- Holds an infrared emitter on a toy quadcopter and aims its beam out through the cage. No light may leak sideways or back into the body, where receivers sit.
- Datum: the body's outer face, with the beam pointing away from it.
- Body: a round seat of 5.15 mm, reaching at most 2.75 mm back from the face.
- Cage: openings of 5.4 mm. In two places the cage's plate leans in, and 3 mm above the beam's axis its inner face is only 3.2 mm from the datum. In the third place the tube stands on a ledge 7.25 mm from the datum.
- Emitter: body 2.9 × 3.9 mm, flange 3.2 × 0.6 mm, two legs behind; beam 25 degrees either way. It goes in from the back.
- The tube must not slip into the body or out through the cage.
- One part for all three places: 600,000 a year.

Stray light would blind the receivers, so the tube is moulded in black ABS, which is opaque and bonds to the glue and resin behind the emitter. The black must be carbon black, as many black dyes let infrared through.

It is 10 mm long: 2.75 mm in the body's seat and 7.25 mm in front, which just reaches the ledge. The seat part measures 5.2 mm, a light press of 0.05 mm. A collar 6 mm across and 3 mm long stops on the body's face. It is too wide for the cage's opening, and short enough to clear the leaning plate by about 0.2 mm.

Inside, a shoulder level with the collar's back stops the emitter's flange. The two core pins of the mould meet there. Behind it, a 3.3 mm bore leaves room round the legs for black resin, which must be opaque to infrared too. In front, the emitter's tip sits 3.35 mm inside a 3.3 mm mouth. Straight ahead the whole lens, 2.9 mm across, shines out. That isn't so at the beam's edge: the lens is a dome of 1.45 mm radius, whose centre lies 3.35 + 1.45 = 4.8 mm inside the mouth. Seen from 25 degrees, the mouth bares a strip of it at most 1.45 + 1.65 × cos 25 − 4.8 × sin 25 = 0.9 mm wide, so about three quarters of the lens is shaded. The beam is aimed, but comes out narrower than the bare emitter's. From the far side of the round lens, some light leaves up to about 36 degrees off the axis.

CAD program (build123d, mm):

```python
"""Sensor tube. z = 0 is the back; the emitter's flange stops on a shoulder level with the collar."""

from build123d import *

PLAY = 0.1
LEAD_IN = 0.3
TUBE_D = 5.2
TUBE_SEAT_D = 5.2
TUBE_SEAT_L = 2.75
TUBE_L = 10
COLLAR_D, COLLAR_L, TUBE_MOUTH_D = 6, 3, 3.3
LAMP_D = 2.9
LAMP_FLANGE_D = 3.2

seat, collar, bore, back = TUBE_SEAT_D / 2, TUBE_SEAT_L + COLLAR_L, (LAMP_D + PLAY) / 2, (LAMP_FLANGE_D + PLAY) / 2
with BuildPart() as tube:
    with BuildSketch(Plane.XZ):
        Polygon((back + 0.1, 0), (seat - 0.15, 0), (seat, LEAD_IN), (seat, TUBE_SEAT_L), (COLLAR_D / 2, TUBE_SEAT_L), (COLLAR_D / 2 - 0.03, collar), (TUBE_D / 2, collar),
                (TUBE_D / 2 - 0.06, TUBE_L - 0.2), (TUBE_D / 2 - 0.25, TUBE_L), (TUBE_MOUTH_D / 2, TUBE_L), (bore, TUBE_SEAT_L), (back, TUBE_SEAT_L), (back, LEAD_IN), align=None)
    revolve(axis=Axis.Z)

result = tube.part
```
